Datum: x from the board's bracket end, y from its finger tips, z from its top face (mm).
- Cools a 13 W controller to below 110 °C in 55 °C air, about 1 m/s along x.
- Underside at z 3.3, on a pad over the 25 mm lid centred at (90.9, 39). Gel from a converter touches it at x 46–62, y 22–32.
- Four 3 mm pins at ±19.1, ±12 from the lid's centre. Their 5 mm springs bear at z 5.15, 8 N each.
- Clips at x 4.3–10.7 reach over and under the edges at y 14.5 and 58.4, 3 mm deep, where the metal must be 1.85 thick.
- Room: x 0–123, y 13–68.9, z up to 14.47.
- Keep open: a connector at x 29–57, y above 43.5; a 5.1 x 2.6 header at (58.1, 15.8); footprints at (17.7, 65.5), (24.5, 65) and (58.1, 48.4).
- At most 65 g; 50,000 a year.

The mass limit rules out copper: this shape would weigh 170 g, against about 51 g in aluminium 6063-T6. Aluminium also extrudes, so the fins run along x with the air.

Fifteen fins, 8 mm high on a 2 mm base, reach z 13.3. They taper from 1.05 to 0.75 mm. The root gaps of 2.58 mm are a third of their depth, which keeps the die ordinary.

The length is 118.3 mm, to cover the converter and use the room. Milling then opens a bay for the connector and one footprint, trims the back edge clear of the other two, and notches the front for the header.

Spring seats and clip lands are cut 0.15 mm into the base, which clears the fins away and leaves the 1.85 mm asked for. The seats leave at least 3.1 mm clear around each spring. Three run out to an edge, since closed ones would leave fin stubs of 4.2 and 2.4 mm.

The part in FreeCAD (millimetres):

```python
"""Heat sink: x and y from the board's datum, z from the sink's underside, 3.3 above the board's top face."""

import FreeCAD as App
import Part
from FreeCAD import Vector

HOLE_D = 3.2
SCREW_Y = 9.5
SCREW_SPAN = 53.9
CHIP_X, CHIP_Y, PIN_DX, PIN_DY = 90.9, 39, 38.2, 24
PINS = [(CHIP_X + i * PIN_DX / 2, CHIP_Y + j * PIN_DY / 2) for j in (-1, 1) for i in (-1, 1)]
HEADER_P = 2.54
RECOVERY = ((58.1, 15.8), 0, 2, HEADER_P)
SINK_X0, SINK_X1, BASE_T = 1.5, 119.8, 2
FINS, FIN_Y, FIN_PITCH, FIN_H = 15, 15, 3.63, 8
FIN_TIP, FIN_ROOT = 0.75, 1.05
FIN_YS = [FIN_Y + i * FIN_PITCH for i in range(FINS)]
SINK_Y0, SINK_Y1 = FIN_YS[0] - FIN_ROOT / 2, FIN_YS[-1] + FIN_ROOT / 2
BAY_X0, BAY_X1, BAY_Y = 27, 63.8, 42.3  # cut-out for the two-port receptacle
WING_Y, LAND_X = 59.2, 12.6  # the sink's back edge at the bracket end, and the lands for the clips
CLIP_GAP = SINK_Y0 - SCREW_Y
LAND_Y = SCREW_Y + SCREW_SPAN - CLIP_GAP
LAND_EDGES = (FIN_YS[1] - FIN_ROOT, FIN_YS[10] + FIN_ROOT)
NOTCH_W, NOTCH_Y, INSIDE_R = 9, 18, 2.2  # cut-out for the recovery header
NOTCH_X0, NOTCH_X1 = (RECOVERY[0][0] + side * NOTCH_W / 2 for side in (-1, 1))
SEAT_D, SEAT_DEPTH, LANE_BACK, LANE_W, LANE_R = 11.2, 0.15, 4.4, 13.2, 3.3
LANES = [(PINS[1], FIN_YS[3], 1), (PINS[2], FIN_YS[10], -1), (PINS[3], FIN_YS[10], 1)]  # seats that open to an end


def span(x0, x1, y0, y1, radius=0, z=0):
    """A block from z to the fin tips, with rounded upright edges."""
    block = Part.makeBox(x1 - x0, y1 - y0, BASE_T + FIN_H - z, Vector(x0, y0, z))
    if not radius:
        return block
    upright = [e for e in block.Edges if abs(e.tangentAt(e.FirstParameter).z) > 0.5]
    return block.makeFillet(radius, upright)


def sink_section():
    """The extruded profile in y and z: a base with tapered fins."""
    fin = [(FIN_ROOT / 2, BASE_T), (FIN_TIP / 2, BASE_T + FIN_H), (-FIN_TIP / 2, BASE_T + FIN_H), (-FIN_ROOT / 2, BASE_T)]
    return [(SINK_Y0, 0), (SINK_Y1, 0)] + [(y + dy, z) for y in reversed(FIN_YS) for dy, z in fin]


r, out = INSIDE_R, 5
points = [Vector(SINK_X0, y, z) for y, z in sink_section()]
profile = Part.Face(Part.makePolygon(points + points[:1]))
sink = profile.extrude(Vector(SINK_X1 - SINK_X0, 0, 0))

# cut-outs for the upper clip, the empty headers, the two-port receptacle and the recovery header
for block in (
    span(-out, LAND_X, LAND_Y, SINK_Y1 + out, r),
    span(-out, BAY_X1, WING_Y, SINK_Y1 + out),
    span(BAY_X0, BAY_X1, BAY_Y, SINK_Y1 + out, r),
    span(NOTCH_X0, NOTCH_X1, SINK_Y0 - out, NOTCH_Y, r),
):
    sink = sink.cut(block)

# fin-free seats for springs and clips
seat_z = BASE_T - SEAT_DEPTH
seats = [Part.makeCylinder(SEAT_D / 2, FIN_H + SEAT_DEPTH, Vector(x, y, seat_z)) for x, y in PINS]
for (x, _), y, way in LANES:
    x0, x1 = sorted((x - way * LANE_BACK, x + way * (SEAT_D + out)))
    seats.append(span(x0, x1, y - LANE_W / 2, y + LANE_W / 2, LANE_R, seat_z))
seats.append(span(-out, LAND_X, SINK_Y0 - out, LAND_EDGES[0], r, seat_z))
seats.append(span(-out, LAND_X, LAND_EDGES[1], LAND_Y + out, r, seat_z))
for seat in seats:
    sink = sink.cut(seat)

for x, y in PINS:
    sink = sink.cut(Part.makeCylinder(HOLE_D / 2, BASE_T, Vector(x, y, 0)))

result = sink.removeSplitter()
Part.show(result)
```
